- In a fire, a thermal relief empties a 350 bar hydrogen cylinder through a 1 mm orifice. This line leads the gas from a dock under the cylinder's valve to an outlet elbow at the case's end.
- Datum: the dock's axis, 33 mm above the tray. Y points to the case's end, X toward the elbow.
- Dock: 8.1 mm socket facing +Y, from Y 7 to 12.
- Elbow: 8.1 mm socket facing −X, its bottom at X 252, on Y 91.5.
- A bulkhead fills Y 83 to 84.5, with a window from X −10 to 26, 24 mm high. The case's wall begins at Y 102.
- The elbow is fixed. The dock floats with the valve by 3 mm each way along Y and 1 mm each way along X, and the line must follow.
- It must hold full cylinder pressure if the outlet is blocked.
- 1,200 a year.

The line works when the case may be burning, so plastic hose is out. I take seamless 304 tube, 8 × 1 mm, bent once and brazed into both sockets.

- **Bore 6 mm:** it has 36 times the orifice's area, so 350 bar falls to about 10, and with friction to an estimated 15. If the outlet were blocked, 35 MPa × 6 / (2 × 1) = 105 MPa, half of 304's yield when cold. Above about 300 °C the yield falls to that, and the tube may swell, but at 500 °C its tensile strength is still over 300 MPa, so up to there it doesn't burst. Flames can heat it to 800 °C, where only about 150 MPa is left and the steel creeps: a blocked tube can then burst, so the outlet must be checked and kept clear.
- **Route:** a short leg leaves the dock, one bend of 20 mm radius passes the bulkhead's window, and a long leg runs behind the bulkhead. With a square bend, the leg would have 3 mm to the sheet. That is too little: when the dock floats 3 mm away from the case's end, the leg follows, and 0.2 mm or less would be left at the window's edge, so a tube bent slightly off would rub there and stop the dock. So the tube is bent by 90.3°, with its corner on Y 93, and the long leg slants back by 1.5 mm to the elbow. With the dock in mid-float, it has 4.3 mm to the sheet at the window's edge and 5 mm to the case's wall. At the far corners of the float, 1.4 mm to the sheet and 2 mm to the wall are left. In the elbow's socket the slant takes 5 × 1.5 / 252 = 0.03 mm of the 0.1 mm play.
- **Float:** the long leg is the spring. The dock can turn, but the valve holds it along X too, so the short leg stiffens the corner. Moving the dock 3 mm along Y turns the corner by 6 × 3 / 252² / (4 / 252 + 3 / 93) = 0.0059 rad, and the stress at the elbow is 190,000 × 4 × (6 × 3 / 252² − 2 × 0.0059 / 252) = about 180 MPa. 1 mm along X can add 45, which makes 225. Soft 304 yields at about 205, so at the far corners of the float the tube takes a slight set. The strain is only 225 / 190,000 = 0.12%, which 304 bears thousands of times, so the line still follows. No flexible joint is needed.

CAD program (build123d, mm):

```python
"""Relief pipe. X and Y run from the case's middle, so the dock's axis stands at DOCK_AT; Z = 0 is the pipe's axis."""

from build123d import *

FORE = (0, 1, 0)
SHEET = 1.5
TRAY_Y = (-320, 356)
BAY_Y = (TRAY_Y[0] + SHEET, TRAY_Y[1] - SHEET)
TANK_L = 528
TANK_X = -108
BUFFER_L = 30
TANK_Y = BAY_Y[0] + BUFFER_L
NECK_Y = TANK_Y + TANK_L
VALVE_MID = 32
DOCK_AT = (TANK_X, NECK_Y + VALVE_MID)
DOCK_D = 24
PIPE_D = 8
PIPE_WALL = 1
PIPE_BEND = 20
PIPE_SOCKET = 5
NOZZLE_X = 150
PIPE_Y = 363  # at the elbow
CORNER_OUT = 1.5  # the corner stands further out, clear of the bulkhead when the dock floats
PIPE_START, PIPE_END = DOCK_AT[1] + DOCK_D / 2 - PIPE_SOCKET, NOZZLE_X - 6

with BuildPart() as pipe:
    with BuildLine() as path:
        FilletPolyline((TANK_X, PIPE_START), (TANK_X, PIPE_Y + CORNER_OUT), (PIPE_END, PIPE_Y), radius=PIPE_BEND)
    with BuildSketch(Plane((TANK_X, PIPE_START, 0), z_dir=FORE)):
        Circle(PIPE_D / 2)
        Circle(PIPE_D / 2 - PIPE_WALL, mode=Mode.SUBTRACT)
    sweep(path=path.line)

result = pipe.part
```
